- Lines the inside of a router's side wall and closes the corner between wall and table, so that chips and dust stay in the trough.
- Datum: the corner where the wall's inner face meets the top of the table's cross tubes.
- The table's edge stands 170 in from the wall. Cross tubes support the gap about every 400.
- The wall has uprights about every 800, and a top tube from 419 to 571 above the datum, with 10 mm corner radii.
- A moving cover passes 8 in from the wall's face. Its lower edge is 574 above the datum.
- The wall is 3300 long. The shop can't handle a sheet of that length, so two equal pieces share it, from 8 behind the front to the rear post, at 3198.
- Knocks from panel edges; abrasive dust.
- 240 a year.

One bent sheet can cover both the wall and the strip beside the table, which leaves no seam in the corner where dust collects.

I use 2.66 mm S235, laser cut and bent twice by 45 degrees. The bends make a 47 x 47 slope in the corner, so chips slide off it and a hose or brush reaches everything. The level strip ends 2 short of the table's edge, which lets the table go in after welding. Left open, that slot would let fine dust fall through between the cross tubes. So once the table is screwed down, I fill it with a bead of elastic, non-sag sealant, 2 wide and 3190 long on each side. Along one side the table's edge has a tongue that overhangs the slot, 4.9 above the strip, so a fine nozzle goes in under it from the wall's side. To change an edge plank, the bead is cut and laid anew.

The top edge is at 569. That is 5 below the moving cover, and it lies about 8 above the start of the tube's rounded corner, which leaves a natural groove for the weld, 3.5 wide at its mouth.

Each piece is 1595 long and weighs about 710 x 1595 x 2.66 mm x 7.85 g/cm³ = 24 kg, which two people place easily. The gauge also stands up to welding onto thick tube better than thin cover sheet would. Inside bend radii equal the thickness.

The part in CadQuery (millimetres):

```python
"""Wall skin."""

import math

import cadquery as cq

SKIN = 2.66
WALL_IN = 870
BED_Z = 271
SKIN_L, SKIN_TOP, SKIN_COVE = 1595, 840, 47
PLANKS = 14
PLANK_W = 100

# The strip ends 2 short of the table; sealant fills the slot once the table is screwed down
line = [(PLANKS * PLANK_W / 2 + 2 - WALL_IN, 0), (-SKIN_COVE, 0), (0, SKIN_COVE), (0, SKIN_TOP - BED_Z)]

# The other face of the sheet, mitred at the two 45 degree bends
miter = SKIN * math.tan(math.radians(22.5))
far = [
    (line[0][0], SKIN),
    (-SKIN_COVE - miter, SKIN),
    (-SKIN, SKIN_COVE + miter),
    (-SKIN, line[-1][1]),
]


def bends(points):
    """Selects the long edges at the two bends of one face of the sheet."""
    (x1, z1), (x2, z2) = points[1:3]
    return cq.selectors.NearestToPointSelector((x1, 0, z1)) + cq.selectors.NearestToPointSelector((x2, 0, z2))


# Bent at an inside radius of one thickness
result = (
    cq.Workplane("XZ")
    .polyline(line + far[::-1])
    .close()
    .extrude(SKIN_L / 2, both=True)
    .edges(bends(line))
    .fillet(2 * SKIN)
    .edges(bends(far))
    .fillet(SKIN)
)
```
